A delivery robot's driven wheel hangs on a rocking arm, and a coil spring under the arm's free end presses the wheel down. This part passes the spring's force into the arm. Datum: the spring's axis, at the spring's upper end.
- Spring: 38 mm outside, 29 mm inside, pushing up with at most 310 N.
- Arm: an upright steel plate, 6 mm thick. Its straight top edge is level with the datum, starts 24 mm from the axis and runs on toward the pivot.
- Pivot: 110 mm from the axis and 20 mm below the datum. The arm rocks 5.1° each way.
- A fixed 12 mm stem stands on the spring's axis and passes through without touching.
- A rubber stop ring, 29 mm outside, is bonded to each face round the stem. At the end of the travel the lower one lands on a level shoulder of the stem and adds up to 100 N upward.
- Indoor use, some damp. 600 a year.

The spring sits 24 mm beyond the arm's end, so the part is a short bracket. I cut it from 5 mm S235 plate by laser and weld it onto the arm's edge.

A 44 mm disc covers the spring with 3 mm to spare all round. A tongue, 14 mm wide, reaches 50 mm from the axis. It overlaps the arm by 26 mm and leaves a 4 mm ledge on each side of the plate for the weld.

The tongue bends most at the arm's end. The arm is tilted when the lower ring lands, so the ring's 100 N can act at its edge away from the pivot, 14.5 mm beyond the axis: (310 x 24 + 100 x 38.5) / (14 x 5² / 6) = 194 MPa, against a yield of 235 MPa. Fillets of 4 mm ease the step from disc to tongue.

As the arm rocks, the upper face shifts sideways by up to 110 x (1 - cos 5.1°) + 25 x sin 5.1° = 2.7 mm. The 19 mm hole leaves 3.5 mm round the stem.

The part in CadQuery (millimetres):

```python
"""Spring seat."""

import cadquery as cq

HEAVY_T = 5
SEAT_D = 44
SEAT_HOLE = 19
SEAT_TONGUE = (50, 14)

tongue = (
    cq.Workplane("XY")
    .center(SEAT_TONGUE[0] / 2, 0)
    .rect(*SEAT_TONGUE)
    .extrude(HEAVY_T)
)

result = (
    cq.Workplane("XY")
    .circle(SEAT_D / 2)
    .extrude(HEAVY_T)
    .union(tongue)
    .edges("|Z")
    .fillet(4)
    .faces(">Z")
    .workplane(origin=(0, 0, 0))
    .hole(SEAT_HOLE)
)
```
